- One of twelve poles on the rotor of a wind generator's alternator, turning inside the stator.
- All sizes in mm, about the rotor's axis.
- It sits on a steel carrier 67.92 across and 30 long. A glass-fibre sleeve, bore 80.15, is pushed over all twelve from one end.
- The stator's bore is 82; its stack is 30 long with 36 slots.
- Pegs 2.4 across, centred on radius 35.2, stand between neighbouring magnets at one end of the carrier.
- Wanted: 0.435 mWb a pole. With its leads shorted, the alternator must brake with 18 N m, so flux should be high and inductance low.
- The rotor should start in a 3 m/s wind, so it must not stick at the slots.
- Loads: up to 1,800 rpm, and 26 N m of peak braking torque shared by the twelve.
- Damp, salty air. 24,000 a year.

Braking torque grows with the square of the flux and falls with inductance, and a thick magnet helps both: it drives more flux, and to the winding it looks like air. So the arc is 6 mm thick, from 68 to 80 mm across, against 1 mm from magnet to stator.

Sintered NdFeB of 1.3 T then gives about 1.3 × 6 / (6 + 1.1) = 1.1 T. Over 15 × 30 mm that is 0.49 mWb, which leaves something for leakage. Both arcs are ground, and nickel plating keeps the damp off.

- The sides are skewed by 6.8 mm over the length. That is 9.9° at the outside, nearly one 10° slot, so no edge meets a whole slot at once.
- At 15 mm wide, neighbours stand about 2.6 mm apart at the carrier, enough for the pegs.
- The outer end edges have 0.5 mm chamfers to lead the sleeve on.
- Peak braking pushes each magnet with 26 N m / (12 × 34 mm) = 64 N. Glued over 450 mm², that is 0.14 MPa.

The model, in FreeCAD:

```python
"""Magnet. An arc segment, skewed by one slot against cogging. Stock is what both arcs keep for grinding; at 0 the magnet has its finished size."""

import FreeCAD as App
import Part
from FreeCAD import Vector

LEAD_IN = 0.5
STACK = 30
MAGNET_D = 80
MAGNET_BORE = 68
MAGNET_W = 15
MAGNET_SKEW = 6.8
MAGNET_GLUE = 0.04
CARRIER_D = MAGNET_BORE - 2 * MAGNET_GLUE


stock = 0

half, skew = MAGNET_W / 2, MAGNET_SKEW / 2
outer, inner = MAGNET_D / 2 + stock, MAGNET_BORE / 2 - stock
# lead-in for the sleeve
lead = LEAD_IN + stock
section = [
    (inner, 0),
    (outer - lead, 0),
    (outer, lead),
    (outer, STACK - lead),
    (outer - lead, STACK),
    (inner, STACK),
    (inner, 0),
]
profile = Part.Face(Part.makePolygon([Vector(0, -r, z) for r, z in section]))
# half a ring, on the +x side
ring = profile.revolve(Vector(0, 0, 0), Vector(0, 0, 1), 180)

plan = [(-half - skew, 0), (half - skew, 0), (half + skew, STACK), (skew - half, STACK)]
outline = Part.makePolygon([Vector(0, y, z) for y, z in plan + plan[:1]])
segment = Part.Face(outline).extrude(Vector(CARRIER_D, 0, 0))

result = ring.common(segment)
Part.show(result)
```
